A sensor must see whether a block lies at the foot of a stack. It needs a holder on the side of the feeder's base.

Datum: the middle line of the base's side slot, directly below the sensor.

- The slot is horizontal and takes M5 nuts. The holder must be able to slide along it for setting.
- The sensor is a threaded barrel, M8 x 1, whose axis is level, square to the base's side and 50 mm above the datum. Two nuts, 13 mm across flats, clamp it and set its distance.
- The sensor's nose stands 1 mm from the block. If someone tugs its cable straight out with 20 N, the nose may shift by 0.5 mm at most.
- It must not turn out of line when knocked.
- Above the slot the base's side is flat or set back.
- Dry room; 150 a year.

Everything lies in one plane, so a flat plate will do: 5052-H32, 3 mm thick, laser-cut, tumbled and anodised.

It is 32 mm wide. A 20 N tug at the sensor, 50 mm above the screws, bends it 20 x 50³ / (3 x 70,000 x 72) = 0.17 mm, well under the 0.5 mm allowed. Between the screw holes the stress is about 32 MPa.

Two 5.5 mm holes, 16 mm apart, lie on the slot's line. Two screws keep the plate upright, which one could not do, and when loosened they let it slide along the slot.

The sensor's hole is 8.3 mm, so the M8 barrel passes freely and its nuts set the distance. The plate ends 10 mm above that axis, enough for the nuts' corners at 7.5 mm. It ends 9 mm below the slot's line, and its corners are rounded to 2 mm.

The part in CadQuery (millimetres):

```python
"""Sensor plate."""

import cadquery as cq

BOTH = (-1, 1)
CLEAR = {3: 3.4, 4: 4.5, 5: 5.5, 2.9: 3.2, 4.2: 4.6}
PLATE_T = 3  # thickness of the sheet
SENSOR_Z = 50
SENSOR_PLATE_W = 30
SENSOR_SCREW_Y = 8


def flat_plate(x, y, t, holes, r=2):
    """A plate on z = 0; holes: (x, y, diameter)."""
    y0, y1 = y
    plate = (
        cq.Workplane("XY")
        .center(0, (y0 + y1) / 2)
        .rect(2 * x, y1 - y0)
        .extrude(t)
        .edges("|Z")
        .fillet(r)
    )
    for u, v, d in holes:
        plate = plate.cut(cq.Workplane("XY").center(u, v).circle(d / 2).extrude(t))
    return plate


holes = [(0, SENSOR_Z, 8.3)] + [(s * SENSOR_SCREW_Y, 0, CLEAR[5]) for s in BOTH]

result = flat_plate(SENSOR_PLATE_W / 2 + 1, (-9, SENSOR_Z + 10), PLATE_T, holes)
```
